Please design the top of a blower housing; the motor and fan wheel, 1.17 kg together, hang from it and spin at 3,400 rpm. The wheel clears the inlet ring below it by 7 mm. 100 a year.

Zero is the motor's axis; y runs toward the outlet. The motor has M4 threads at ±20.5 both ways, and its cable leaves at (0, 30). Five M4 spacers carry your part at (125, -113), (-100, -116), (-96, 98), (180, 126) and (-100, 160). A spiral wall of 1.21 mm sheet ends 0.2 mm under it, lying within x = -118 to 187 and y = -130 to 196. Its tabs, 14 long, stick up at (140.6, 12), (185.6, 185) and (-116.6, -6), lying along y, and at (7, -128.6) and (-8, 104.6), lying along x. At the outlet a foam seal must be pressed at y = 196. Air must not leak past, and the motor has to come out for repair without disturbing the spiral wall.

A flat plate closes the spiral and carries the motor: 1.9 mm galvanised steel, laser cut, with no bends. The motor hangs near the middle of a diagonal between two spacers 306 mm apart. Over that span, the 11.5 N of motor and wheel bends a strip 200 mm wide by only about 0.3 mm, so the fan keeps nearly all of its 7 mm clearance.

The plate measures 317 x 332 mm. It overlaps the spiral wall by about 7 mm on three sides, so small errors do not open a leak. The fourth edge ends at y = 196 and presses the foam. The overlap alone does not seal: air would still pass through the 0.2 mm gap over the wall and round the tabs. Before the plate goes on, lay a bead of soft, non-setting duct sealant along the wall's top edge and round the tabs. It parts when the plate is lifted, and is renewed after a repair.

Five slots with 0.25 mm of play all round take the tabs and hold the thin wall to its curve. All screw holes are 4.5 mm for M4, and every screw goes in from above. With the five spacer screws out, the plate lifts off with motor and wheel attached, and the spiral stays in place. The cable has its own 10 mm hole. The front corners are rounded at 30 mm and the outlet corners at 5 mm.

The model, in FreeCAD:

```python
"""Motor plate."""

import math
import FreeCAD as App
import Part
from FreeCAD import Vector


def cos(degrees):
    return math.cos(math.radians(degrees))


def tan(degrees):
    return math.tan(math.radians(degrees))


def corners(x, y):
    return [(i * x, j * y) for j in (-1, 1) for i in (1, -1)]


THIN = 1.21
MEDIUM = 1.9
CLEAR = {3: 3.4, 4: 4.5, 5: 5.5, 6: 6.6, 8: 9}  # clearance holes
HALF_L = 280
SHELL_Z = 346
LEAN = 10  # degrees that the outlet's foam seal leans
GRILLE_T = 10
BOX_H = 420
LID_Z = SHELL_Z + BOX_H
LID_TOP = LID_Z + MEDIUM
BLOWER_AT = (-40, -22)
BLOWER_HOLES = corners(20.5, 20.5)
SCROLL_H = 80
MOUTH_HALF = 145
MOUTH_FOAM_SQUEEZED = 7
SCROLL_LEFT = 140
SCROLL_FRONT = -128
SCROLL_RIGHT = -116
SCROLL_REAR = 104
SCROLL_TAB = 14
SPACERS = ((125, -113), (-100, -116), (-96, 98), (180, 126), (-100, 160))
SCROLL_TOP = LID_TOP + SCROLL_H


def holes(diameter, points, depth=60):
    """Holes at points of the XY plane, reaching depth to both sides of it."""
    return [Part.makeCylinder(diameter / 2, 2 * depth, Vector(x, y, -depth)) for x, y in points]


def mouth_y(z):
    """Where the housing ends and presses the outlet's foam: y from the motor's axis, at height z above the floor."""
    return HALF_L - (z - SHELL_Z) * tan(LEAN) - (GRILLE_T + MOUTH_FOAM_SQUEEZED) / cos(LEAN) - BLOWER_AT[1]


MOUTH_X = (-MOUTH_HALF - BLOWER_AT[0], MOUTH_HALF - BLOWER_AT[0])
BLOWER_WAY = (0, 30)


def scroll_tabs(play=0):
    """The spiral wall's tabs through the plate, larger by play in length and width."""
    thick, long = THIN + play, SCROLL_TAB + play
    tabs = []
    for x, y in ((SCROLL_LEFT + THIN / 2, 12), (MOUTH_X[1] + THIN / 2, 185), (SCROLL_RIGHT - THIN / 2, -6)):
        tabs.append(Part.makeBox(thick, long, MEDIUM, Vector(x - thick / 2, y - long / 2, 0)))
    for x, y in ((7, SCROLL_FRONT - THIN / 2), (-8, SCROLL_REAR + THIN / 2)):
        tabs.append(Part.makeBox(long, thick, MEDIUM, Vector(x - long / 2, y - thick / 2, 0)))
    return tabs


def upright_edges(shape, y):
    """The plate's corner edges at y."""
    return [e for e in shape.Edges if abs(e.CenterOfMass.y - y) < 1e-4 and abs(e.Length - MEDIUM) < 1e-4]


right, left, front, rear = SCROLL_RIGHT - 8, MOUTH_X[1] + 8, SCROLL_FRONT - 8, mouth_y(SCROLL_TOP + MEDIUM)
plate = Part.makeBox(left - right, rear - front, MEDIUM, Vector(right, front, 0))
plate = plate.makeFillet(30, upright_edges(plate, front))
plate = plate.makeFillet(5, upright_edges(plate, rear))
plate = plate.cut(scroll_tabs(0.5))
plate = plate.cut(holes(CLEAR[4], [*SPACERS, *BLOWER_HOLES]) + holes(10, [BLOWER_WAY]))

result = plate
Part.show(result)
```
